A pushrod comes out of a model aeroplane's hollow tail boom and must turn the left control surface of a V-tail. This part joins the two. Use the surface's hinge line as datum, with distances along it from the V's apex.

The wooden surface ends at 16.3 mm. The hinge line is swept back, so the end face isn't square to it: toward the rear the face runs outward by 11.3°. Its end face is 41.5 mm long and about 8 mm thick, pointed at the hinge line, with two holes 2.6 mm wide and 10 mm deep, square to the face, 8 and 17 mm aft.

The rod's ball link is fixed by an M2 screw parallel to the hinge line, 12 mm below it. The ball's collar must seat 2 mm from the apex, facing inward.

The surface swings 25° each way. The tail's fixed root ends 9 mm ahead of the hinge line. If the surface jams, the rod pushes with 60 N.

Needed: 200 a year.

The link sits well inboard of the surface and below it, so the horn has to reach two ways at once. Sintered PA12 makes that shape in one piece with its pegs.

A cap 2.9 mm thick continues the surface's own section and is glued to its end face. Two pegs, 2.4 mm thick and 9 mm long, enter the wood and carry the twist. At 60 N that is 0.72 N m, or 80 N on each peg over their 9 mm spacing: 18 MPa in shear.

From the cap a slanting arm runs inward and down. It lies 2.5 to 9 mm behind the hinge line. Where it meets the cap it is about 5.8 mm by 6.5 mm, so 60 N × 19 mm gives about 28 MPa in bending, a little over half of what PA12 bears.

The arm ends in a flat eye 3 mm thick with a 2.3 mm hole straight below the hinge line, so the lever is equal both ways.

The part in CadQuery (millimetres):

```python
"""Left tail horn. Caps the ruddervator's root and reaches down behind the boom's open end.

Origin at the tail panel's leading edge, at the V's apex: x outward along the panel, y aft, z up, square to the panel.
The hinge line crosses x = 0 at y = 98 and runs aft at 11.3° to x; the surface's end face lies at x = 16.
"""

import math
import cadquery as cq

GLUE = 0.1
PLAY = 0.2
SHANK_HOLE = 2.6
BEVEL = 30
TAIL_PANEL = 442
TAIL_ROOT, TAIL_TIP, TAIL_SWEEP, TAIL_THICKNESS, TAIL_EDGE = 140, 95, 120, 0.09, 0.6
RUDDERVATOR_X = 16
RUDDERVATOR_AT = 0.7
TAIL_HORN = 12
HORN_PEGS = (8, 17)
tan = lambda a: math.tan(math.radians(a))


def half_thickness(u):
    """NACA four-digit thickness at chord fraction u, for a section as thick as it is long."""
    return 5 * (0.2969 * math.sqrt(u) - 0.126 * u - 0.3516 * u ** 2 + 0.2843 * u ** 3 - 0.1036 * u ** 4)


def tail_chord(x):
    return TAIL_ROOT + (TAIL_TIP - TAIL_ROOT) * x / TAIL_PANEL


def tail_point(x, u, side):
    """A point (y, z) of the tail panel's upper (1) or lower (-1) face or its middle plane (0); the trailing edge keeps a land."""
    return (TAIL_SWEEP * x / TAIL_PANEL + u * tail_chord(x), side * (TAIL_THICKNESS * half_thickness(u) * tail_chord(x) + TAIL_EDGE * u))


def face_points(x, side, u0=0.0, u1=1.0, count=16):
    """Points along one face of an airfoil, closer together toward the nose."""
    return [tail_point(x, (math.sqrt(u0) + (math.sqrt(u1) - math.sqrt(u0)) * k / count) ** 2, side) for k in range(count + 1)]


def flap_start(x, at, side):
    """The chord fraction at which a control surface's nose bevel meets its face."""
    nose, end = tail_point(x, at, 0), tail_point(x, 1, 0)
    return at + abs(tail_point(x, at, side)[1] - nose[1]) * tan(BEVEL) * (1 - at) / (end[0] - nose[0])


def flap_profile(x, at):
    upper, lower = [face_points(x, side, flap_start(x, at, side), 1, 6) for side in (1, -1)]
    steps = list(range(len(upper)))
    return (
        cq.Workplane("YZ", origin=(x, 0, 0))
        .moveTo(*tail_point(x, at, 0))
        .lineTo(*upper[0])
        .spline(upper, parameters=steps, includeCurrent=False)
        .lineTo(*lower[-1])
        .spline(lower[::-1], parameters=steps, includeCurrent=False)
        .close()
        .val()
    )


HINGE_Y = tail_point(0, RUDDERVATOR_AT, 0)[0]
HINGE_ANGLE = math.degrees(math.atan(tail_point(1, RUDDERVATOR_AT, 0)[0] - HINGE_Y))
PEG_PLACES = [(tail_point(RUDDERVATOR_X, RUDDERVATOR_AT, 0)[0] + y, 0) for y in HORN_PEGS]
PEG_L, HORN_FOOT = 9, (2, 5)

inner, outer = HORN_FOOT

cap = cq.Workplane(
    obj=cq.Solid.makeLoft([flap_profile(x, RUDDERVATOR_AT) for x in (RUDDERVATOR_X - 3, RUDDERVATOR_X - GLUE)], True)
)
pegs = (
    cq.Workplane("YZ", origin=(RUDDERVATOR_X - 1, 0, 0))
    .pushPoints(PEG_PLACES)
    .circle((SHANK_HOLE - PLAY) / 2)
    .extrude(PEG_L + 1)
)

# Arm and foot are drawn with x along the hinge line, then turned onto it
arm = (
    cq.Workplane("XZ", origin=(0, 9, 0))
    .polyline([
        (inner, -TAIL_HORN), (outer, -TAIL_HORN), (outer, -9.5), (RUDDERVATOR_X, -2.5),
        (RUDDERVATOR_X, 2.5), (RUDDERVATOR_X - 3, 2.5), (inner, -6.5),
    ])
    .close()
    .extrude(6.5)
)
foot = (
    cq.Workplane("YZ", origin=(inner, 0, -TAIL_HORN))
    .pushPoints([(2.5, 0)])
    .slot2D(5 + 7, 7)
    .pushPoints([(0, 0)])
    .circle(2.3 / 2)
    .extrude(outer - inner)
)
lever = arm.union(foot).rotate((0, 0, 0), (0, 0, 1), HINGE_ANGLE).translate((0, HINGE_Y, 0))

result = cap.union(pegs).union(lever)
```
